Two trigger tabs of a power module need a firm, sealed seat in its case. Datum: the holder's underside, midway between the tabs, mm.

- Tabs: brass, 2.8 x 0.8, at x = ±2.5, flat faces toward each other. Each has a shoulder 4.4 wide from z = 1 to z = 2, a blade up to z = 10.5 of which the top 7.5 must be free, and a tail down to z = -3 for soldering.
- Pushing on a plug loads one tab with 50 N downward.
- The case offers a pocket of 11.0 x 7.0, with small ledges at z = 0.
- A plug shroud comes down on the holder at z = 4.0. Its opening there is 9.2 x 5.2.
- Glue seals the holder to the case.
- Flame class V-0.
- 40,000 a year.

Moulding the plastic round both tabs fixes their spacing and leaves no gap to seal, so the holder is injection moulded in PBT-GF30 V0 with the tabs as inserts.

It measures 10.8 x 6.8 x 4 mm and has 0.1 mm of play a side in the pocket. The lower 3 mm are solid and enclose the shoulders with 1 mm of plastic above and below. A 50 N push bears on 1.6 x 0.8 = 1.28 mm² under a shoulder, 39 MPa.

The top millimetre is a rim 0.8 mm thick. Its inside, 9.2 x 5.2 mm, continues the shroud's opening, so a plug meets no step, and the shroud can press on the rim to keep the holder down. The outside tapers by half a degree toward the underside for release.

The model, in CadQuery:

```python
"""Tab holder. Moulded round its two tabs. Its rim meets the shroud's lower end."""

import cadquery as cq

CORNER_R = 0.6
SEAM_Z = 21
DRAFT = 0.5
ROOT_R = 0.4
TONGUE_H = 1.5
TAB_W, TAB_T, TAB_XS, TAB_TIP_Z = 2.8, 0.8, (36.5, 41.5), 29
SHROUD_X = 39
TAB_L, SHOULDER_W, SHOULDER_H, TAIL_L = 7.5, 4.4, 1, 3
HOLDER_L = 10.8
HOLDER_W = 6.8
HOLDER_H = 4
HOLDER_WALL = 0.8
TONGUE_Z = SEAM_Z + TONGUE_H
HOLDER_Z = TONGUE_Z - HOLDER_H
HOLDER_FLOOR = TAB_TIP_Z - TAB_L - HOLDER_Z


def down_from(z):
    return cq.Plane((0, 0, z), (1, 0, 0), (0, 0, -1))


def rounded_rect(length, width, radius):
    return cq.Sketch().rect(length, width).vertices().fillet(radius)


def make_control_tab():
    """Blade toward +z; the shoulder anchors it in the holder, and the tail takes the lead."""
    tip = HOLDER_FLOOR + TAB_L
    blade = cq.Workplane("XY", origin=(0, 0, -TAIL_L)).box(
        TAB_T, TAB_W, TAIL_L + tip, centered=(True, True, False)
    )
    shoulder = cq.Workplane("XY", origin=(0, 0, HOLDER_FLOOR / 2)).box(TAB_T, SHOULDER_W, SHOULDER_H)
    return blade.union(shoulder)


holder = (
    cq.Workplane(down_from(HOLDER_H))
    .placeSketch(rounded_rect(HOLDER_L, HOLDER_W, CORNER_R))
    .extrude(HOLDER_H, taper=DRAFT)
)
pocket = (
    cq.Workplane(down_from(HOLDER_H))
    .placeSketch(rounded_rect(HOLDER_L - 2 * HOLDER_WALL, HOLDER_W - 2 * HOLDER_WALL, ROOT_R))
    .extrude(HOLDER_H - HOLDER_FLOOR)
)
holder = holder.cut(pocket)

tab = make_control_tab()
for x in TAB_XS:
    holder = holder.cut(tab.translate((x - SHROUD_X, 0, 0)))

result = holder
```
